- Needed: 5 a year, for the last gear stage of a robot's swinging tail.
- Meshes with an acetal gear: module 1, 100 teeth, 20° pressure angle, profile shift −0.3, 5 mm wide, centres 57.5 mm apart.
- Datum: the pinion's end toward the gearhead. The gear's teeth lie from 0.5 to 5.5 mm from it.
- Sits on a metal hub with a knurled shank, 6.08 mm across and 6 long, pushed in from the end away from the gearhead.
- Carries 0.225 N m at most, reversing, at up to about 680 rpm.
- Runs dry, near carpet fluff, at 10 to 35 °C.

The centre distance settles the count: 2 × 57.5 − 100 = 15 teeth. A standard 15-tooth pinion would be undercut at 20°, so I shift the profile outward by 0.3. That matches the gear's −0.3 and keeps the centres at 57.5. The tips come to 17.6 mm diameter.

Acetal runs without grease, which would collect fluff. The tangential force is 0.225 / 0.0075 = 30 N, about 20 MPa at the tooth root over 5 mm of width, and acetal bears that. The blank is turned from rod and hobbed on its bore, so the teeth run true to it.

It is 6 mm long, half a millimetre past the gear on each side, so a small axial error costs no contact. The 6 mm bore grips the knurl by 0.08 and has a lead-in at the hub's end. The teeth are thinned by 0.08 for running play.

CAD program (CadQuery, mm):

```python
"""Pinion."""

import math
import cadquery as cq

LEAD_IN = 0.3
MODULE = 1
PINION_TEETH = 15
PRESSURE_ANGLE = 20
SHIFT, BACKLASH = 0.3, 0.08
PINION_T = 6
PINION_BORE = 6


def tip_radius(teeth, shift):
    return MODULE * (teeth / 2 + 1 + shift)


def tooth_outline(teeth, shift):
    """An involute spur outline with a tooth on +x."""
    pitch, pressure = MODULE * teeth / 2, math.radians(PRESSURE_ANGLE)
    base, root, tip = pitch * math.cos(pressure), pitch - MODULE * (1.25 - shift), tip_radius(teeth, shift)
    involute = lambda a: math.tan(a) - a
    thick = MODULE * (math.pi / 2 + 2 * shift * math.tan(pressure)) - BACKLASH
    half = lambda r: thick / (2 * pitch) + involute(pressure) - involute(math.acos(min(base / r, 1)))
    polar = lambda r, a: (r * math.cos(a), r * math.sin(a))
    step, mid = 2 * math.pi / teeth, (base + tip) / 2

    outline = cq.Workplane("XY").moveTo(*polar(root, -half(base)))
    for a in (k * step for k in range(teeth)):
        outline = (
            outline
            .lineTo(*polar(base, a - half(base)))
            .threePointArc(polar(mid, a - half(mid)), polar(tip, a - half(tip)))
            .threePointArc(polar(tip, a), polar(tip, a + half(tip)))
            .threePointArc(polar(mid, a + half(mid)), polar(base, a + half(base)))
            .lineTo(*polar(root, a + half(base)))
            .threePointArc(polar(root, a + step / 2), polar(root, a + step - half(base)))
        )
    return outline.close()


pinion = (
    tooth_outline(PINION_TEETH, SHIFT)
    .extrude(PINION_T)
    .faces(">Z")
    .workplane(origin=(0, 0, PINION_T))
    .hole(PINION_BORE)
    .faces(">Z")
    .edges(cq.selectors.NearestToPointSelector((0, 0, PINION_T)))
    .chamfer(LEAD_IN)
)

result = pinion
```
